Where the supply wires enter a robot arm, they must be held close to the base axis, so that turning the base only twists them. A hexagon standoff does this and needs something to stand on.
- The arm's foot is hollow, with a Ø124 bore. In its underside is a recess 18 wide, 154 long and 8 deep, with corners of radius 5.5, centred on the axis.
- Two M4 threads in the recess floor, 69 to each side of the axis, take button-head screws from below.
- The standoff has an M3 stud, 5 long, and stands upward 5 mm beside the axis, square to the line of the M4 screws.
- Nothing may reach below the foot's underside, which is bolted to a flat plate.
- Fitters pull on the wires with up to 50 N.
- 300 a year, indoors and enclosed.

A flat bar across the bore is enough. I saw it from 15 × 5 bar in 6063-T6, 148 long, and drill it in a jig.

The 5 mm thickness suits both sides. The M3 thread goes right through and takes the whole stud without the stud coming out below. In the 8 mm recess, 3 mm stay free under the bar, room for the M4 button heads of 2.2 mm.

A 50 N pull in the middle of the 138 mm between screws gives 50 × 138 / 4 = 1725 N mm. At the threaded hole 12 mm of width remain, so the stress is 1725 / (12 × 5² / 6) = 35 MPa, which 6063-T6 bears easily.

The screw holes are 4.5 mm at 69 to each side. The bar leaves 1.5 mm beside it and 3 mm at each end of the recess, so the ends need only a saw cut.

CAD program (CadQuery, mm):

```python
"""Tie bar."""

import cadquery as cq

CLEAR = {3: 3.4, 4: 4.5, 5: 5.5, 6: 6.6, 8: 9, 10: 11}  # ISO 273 medium

TIE_BAR = (15, 148, 5)
TIE_BAR_Y = 69
TIE_BAR_SCREW = (4, 12)
BASE_POST_X = -5

result = (
    cq.Workplane("XY")
    .box(*TIE_BAR, centered=(True, True, False))
    .faces(">Z")
    .workplane(origin=(0, 0, 0))
    .pushPoints([(0, -TIE_BAR_Y), (0, TIE_BAR_Y)])
    .hole(CLEAR[TIE_BAR_SCREW[0]])
    .faces(">Z")
    .workplane(origin=(0, 0, 0))
    .pushPoints([(BASE_POST_X, 0)])
    .hole(3)
)
```
